Where a 40 mm arm tube leaves the plastic body of a crop-spraying drone, a seal must keep spray, dust and wash water out of the electronics. The tube passes square through the middle of a 46 mm round port, half of which is cut in the upper cover and half in the lower, so the covers close on the seal from above and below; from a plane square to the tube at the body's outermost point, the covers' walls reach up to 5.5 mm inward. The seal is slipped along the tube at assembly, sees sun, farm chemicals and slight shaking but no real load, and 600 are needed a year.

There is a 3 mm gap all round the tube, and it has to be closed by something that gives, since two covers and a tube never line up exactly. EPDM stands sun, water and most spray liquids, and it stretches easily over the tube.

The bore is 39 mm, so it grips the 40 mm tube by itself. The neck is 46.2 mm across, a little more than the port, and the two covers squeeze it as they close. It runs 7 mm inward, past the deepest wall at 5.5 mm, so both cover edges land on rubber all the way round.

Outside, an oval flange of 68 x 54 mm and 2.5 mm thick hides the port's edge. It overlaps the hole by 4 mm above and below and by 11 mm at the sides, and keeps the seal from being pushed in. The shape steps only once, so a simple compression mould parts at the back of the flange and leaves no undercut.

The part in build123d (millimetres):

```python
"""Side seal."""

import math
from build123d import *

TUBE_D = 40  # the arm tube, which comes ground to 0.04
PORT_D = 46
SEAL_W = 68
SEAL_H = 54
SEAL_T = 2.5
SEAL_NECK = 7


def polar(r, angle, side=0.0):
    """The point r along a line at that angle, and side to the left of it."""
    c, s = math.cos(math.radians(angle)), math.sin(math.radians(angle))
    return r * c - side * s, r * s + side * c


def bore(point, way, d, depth):
    return Solid.make_cylinder(d / 2, depth, Plane(Vector(point), z_dir=Vector(way)))


def seal_plane(skew, x):
    """A plane across the tube at x, turned by skew from square; this seal's skew is 0."""
    return Plane((x, 0, 0), x_dir=(0, 0, 1), z_dir=(*polar(1, skew), 0))


skew = 0

with BuildPart() as seal:
    with BuildSketch(Plane.YZ.offset(-30)):
        Ellipse(SEAL_W / 2 * math.cos(math.radians(skew)), SEAL_H / 2)
    extrude(amount=60)
    split(bisect_by=seal_plane(skew, 0))
    add(bore((-30, 0, 0), (1, 0, 0), PORT_D + 0.2, 60))
    split(bisect_by=seal_plane(skew, -SEAL_NECK))
    split(bisect_by=seal_plane(skew, SEAL_T), keep=Keep.BOTTOM)
    add(bore((-30, 0, 0), (1, 0, 0), TUBE_D - 1, 60), mode=Mode.SUBTRACT)

result = seal.part
```
